In a hand-operated diaphragm valve, this piece turns the spindle's rotation into a 4 mm lift. Heights are from its lower face, with the plug just touching its seat. Below lies a 2 mm backing hub with a 6.2 mm hole, then the plug with an M6 thread 7 mm deep; the piece presses both down and also pulls them up. The spindle has a left-hand M14 × 2 thread between 12.5 and 21.5 mm and doesn't travel. A fixed ring with an 18.5 mm bore has its top at 13 mm; above it the housing is a 22 mm square with 5.5 mm corner radii, up to 24 mm. The plug may be pressed only 0.2 mm into its seat, however hard the handle is turned. Thrust is about 500 N, and up to 2,000 N from a hard hand, with acid vapour possible, at up to 40 °C. 200 a year.

The spindle turns without moving, so this has to be a nut that moves without turning. A 21.8 mm square head does that in the 22 mm guide.

The head's underside is also the stop. It sits 13.2 mm above the lower face, so it lands on the ring after 0.2 mm of press; more force on the handle then goes into the ring. The head ends at 20 mm, which leaves exactly the 4 mm of lift below the guide's roof.

PVDF stands the vapour and is stiff enough. When shut, about three full turns share 500 N over 122 mm², or 4 MPa, and a hard hand's 2,000 N makes 16 MPa. Foot, stud and stop shoulder are turned in one chucking, then the square is milled.

The 18 mm foot passes the ring with 0.25 mm all round. An M6 stud, 7.5 mm long and relieved at its root, lifts the plug. A 2 mm side hole lets the blind thread breathe.

The part in FreeCAD (millimetres):

```python
"""Pressure piece. Its lower face, from which the brief gives heights, lies at z = 28."""

import FreeCAD as App
import Part
from FreeCAD import Vector

STROKE = 4
HUB_Z = 28
STUD = 6
STUD_TIP = 20.5
STUD_RELIEF_D = 4.6
STUD_RELIEF = (HUB_Z - 1.5, HUB_Z)
STUD_SECTION = [(0, STUD_TIP), (STUD / 2 - 0.6, STUD_TIP), (STUD / 2, STUD_TIP + 0.6), (STUD / 2, STUD_RELIEF[0]),
                *[(STUD_RELIEF_D / 2, z) for z in STUD_RELIEF]]
CLAMP_TOP = 41
SEAT_BITE = 0.2  # the square guide lands on the clamp ring with the plug pressed so far: 5 MPa on the seat at 1.4 N m, 8 MPa at 5 N m
PAD_D, PAD_CHAMFER, PAD_TOP = 18, 1, CLAMP_TOP + SEAT_BITE  # round foot of the pressure piece
GUIDE_AF, GUIDE_R, GUIDE_TOP = 22, 5.5, 52  # square guide of the pressure piece
NUT_FLOOR, NUT_VENT_Z, NUT_THREAD_END = 33, 34.5, 36  # of the spindle's thread in the pressure piece
SPINDLE_THREAD = 14
SPINDLE_PITCH = 2
WEEP_D = 2


def half_section(*points):
    """A closed outline of radii and heights, to be revolved about z."""
    outline = [Vector(x, 0, z) for x, z in points]
    return Part.Face(Part.makePolygon(outline + outline[:1]))


top, r = GUIDE_TOP - STROKE, PAD_D / 2
width = GUIDE_AF - 0.2
guide = Part.makeBox(width, width, top - PAD_TOP, Vector(-width / 2, -width / 2, PAD_TOP))
guide = guide.makeFillet(GUIDE_R, [e for e in guide.Edges if e.BoundBox.ZLength > 1])
foot = half_section(*STUD_SECTION, (r - PAD_CHAMFER, HUB_Z), (r, HUB_Z + PAD_CHAMFER), (r, PAD_TOP), (0, PAD_TOP))
foot = foot.revolve(Vector(0, 0, 0), Vector(0, 0, 1), 360)
piece = guide.fuse(foot).removeSplitter()

bore = Part.makeCylinder((SPINDLE_THREAD - SPINDLE_PITCH) / 2, top - NUT_FLOOR, Vector(0, 0, NUT_FLOOR))
thread = Part.makeCylinder(SPINDLE_THREAD / 2, top - NUT_THREAD_END, Vector(0, 0, NUT_THREAD_END))
vent = Part.makeCylinder(WEEP_D / 2, r, Vector(0, -r, NUT_VENT_Z), Vector(0, 1, 0))
piece = piece.cut(bore).cut(thread).cut(vent).removeSplitter()

result = piece
Part.show(result)
```
